The chassis is a box, and this wall closes its right side; turned half round, it also closes the left. That makes 400 a year.

Datum: body centre on the ground, X forward, Y left, Z up. The floor's top is at Z 184 and the deck's underside at Z 275. The outer face lies at Y -246. The front plate's inner face is at X 381. The rear plate's inner face is at X -381, and that plate ends at Y -156.

A laser scanner stands at (-394,-237). Its bracket needs a flat face at 45 degrees, 63 from the scanner's axis. The bracket takes four M4, 60 apart across and at Z 236 and 264, with a 20 mm cable hole midway at Z 250.

A plastic skirt screws on with M4 at X -200, 75 and 330, Z 217. It hides the wall up to Z 238 from X -288 to 351, and the robot's shell hides all above Z 224. Below that, the wall's two ends stay in sight. The skirt carries a light strip, whose 4 mm lead comes in through the wall between X 15 and 35, at about Z 252.

The wall carries about 1.1 kN down from the deck. Keep it light.

One strip does both jobs: it runs straight along the side and then bends 45 degrees to become the scanner's mounting face. A separate corner plate would add a weld just where the scanner's aim is set. I laser-cut it from 4 mm S235 and bend it once, with a 4 mm inside radius. It is welded along floor and deck, so it is 91 high.

The load of 1.1 kN is small for a wall this long. The thickness comes from the M4 threads, which get one diameter of steel.

Since skirt and shell hide the wall between its ends, I cut two windows there, 225 and 205 long and 61 high, with 10 mm corners. They save (225 + 205) x 61 x 4 mm³ of steel, about 0.8 kg a wall. A web 50 wide stays at the middle skirt screw, and the other two screws sit in solid wall beyond the windows. The rear window, from X -175 to 50 and Z 200 to 261, also lets in the light strip's lead.

The model, in FreeCAD:

```python
"""Side wall."""

import math

import FreeCAD as App
import Part
from FreeCAD import Vector

SIDES = (-1, 1)  # right, left
PLATE = 4
DECK_T = 5
FRAME_X, FRAME_Y, FRAME_CORNER = 385, 246, 85
INNER_X = FRAME_X - PLATE
FLOOR_Z, DECK_TOP = 180, 280
FLOOR_TOP, DECK_Z = FLOOR_Z + PLATE, DECK_TOP - DECK_T
LARGE_BUSH = (17, 20, 23, 8)
SKIRT_SCREWS, BAND_SCREW_Z = (-200, 75, 330), 217  # a key reaches them under the shell's rim
SCANNER = (394, 237)
SCANNER_LEAD_Z = 250
BRACKET_SCREWS = [(s * 30, z) for s in SIDES for z in (236, 264)]
DIAGONAL = (INNER_X + FRAME_Y - FRAME_CORNER - sum(SCANNER)) / math.sqrt(2)


def tan(degrees):
    return math.tan(math.radians(degrees))


def round_upright(shape, x, y, radius):
    """Rounds the upright edge that stands at x, y."""
    edges = [e for e in shape.Edges
             if math.hypot(e.CenterOfMass.x - x, e.CenterOfMass.y - y) < 0.01]
    return shape.makeFillet(radius, edges)


def window(x0, x1, z0, z1, radius):
    """A cutter with rounded corners for an opening in the long side."""
    box = Part.makeBox(x1 - x0, PLATE + 2, z1 - z0, Vector(x0, -FRAME_Y - 1, z0))
    return box.makeFillet(radius, [e for e in box.Edges if e.BoundBox.YLength > PLATE])


def holes(plane, points, d, depth):
    """Cutters for holes that sink into a plane and run 1 mm past both faces of the sheet."""
    return [
        Part.makeCylinder(d / 2, depth + 2, Vector(x, y, -depth - 1)).transformed(plane.toMatrix())
        for x, y in points
    ]


POD = App.Placement(Vector(*SCANNER, 0), App.Rotation(Vector(0, 0, 1), 45))
HALF_TURN = App.Placement(Vector(0, 0, 0), App.Rotation(Vector(0, 0, 1), 180))


def make_side_wall():
    y, run = FRAME_Y - PLATE / 2, FRAME_CORNER - PLATE / 2
    knee = FRAME_CORNER - INNER_X + PLATE / 2 * tan(22.5)
    skirt = App.Placement(Vector(0, -FRAME_Y, 0), App.Rotation(Vector(1, 0, 0), 90))
    # local x runs along the sheet, local y is up and local z points outwards
    corner = HALF_TURN * POD * App.Placement(
        Vector(DIAGONAL, 0, 0), App.Rotation(Vector(1, 1, 1), 120))

    # section of the folded sheet, with sharp bends
    bend = PLATE / 2 * tan(22.5)
    end_x, end_y = knee - run + 1, run - 1 - y
    step = PLATE / 2 / math.sqrt(2)
    outer, inner = (knee - bend, -y - PLATE / 2), (knee + bend, -y + PLATE / 2)
    points = [
        (INNER_X, -y - PLATE / 2),
        (INNER_X, -y + PLATE / 2),
        inner,
        (end_x + step, end_y + step),
        (end_x - step, end_y - step),
        outer,
    ]
    section = Part.makePolygon([Vector(px, py, FLOOR_TOP) for px, py in [*points, points[0]]])
    wall = Part.Face(section).extrude(Vector(0, 0, DECK_Z - FLOOR_TOP))
    wall = round_upright(wall, *inner, PLATE)
    wall = round_upright(wall, *outer, 2 * PLATE)

    cutters = [
        window(a + 25, b - 25, FLOOR_TOP + 16, DECK_Z - 14, 10)
        for a, b in zip(SKIRT_SCREWS, SKIRT_SCREWS[1:])
    ]
    cutters += holes(skirt, [(x, BAND_SCREW_Z) for x in SKIRT_SCREWS], 4, PLATE)
    cutters += holes(corner, BRACKET_SCREWS, 4, PLATE)
    cutters += holes(corner, [(0, SCANNER_LEAD_Z)], LARGE_BUSH[1], PLATE)
    return wall.cut(cutters)


result = make_side_wall()
Part.show(result)
```
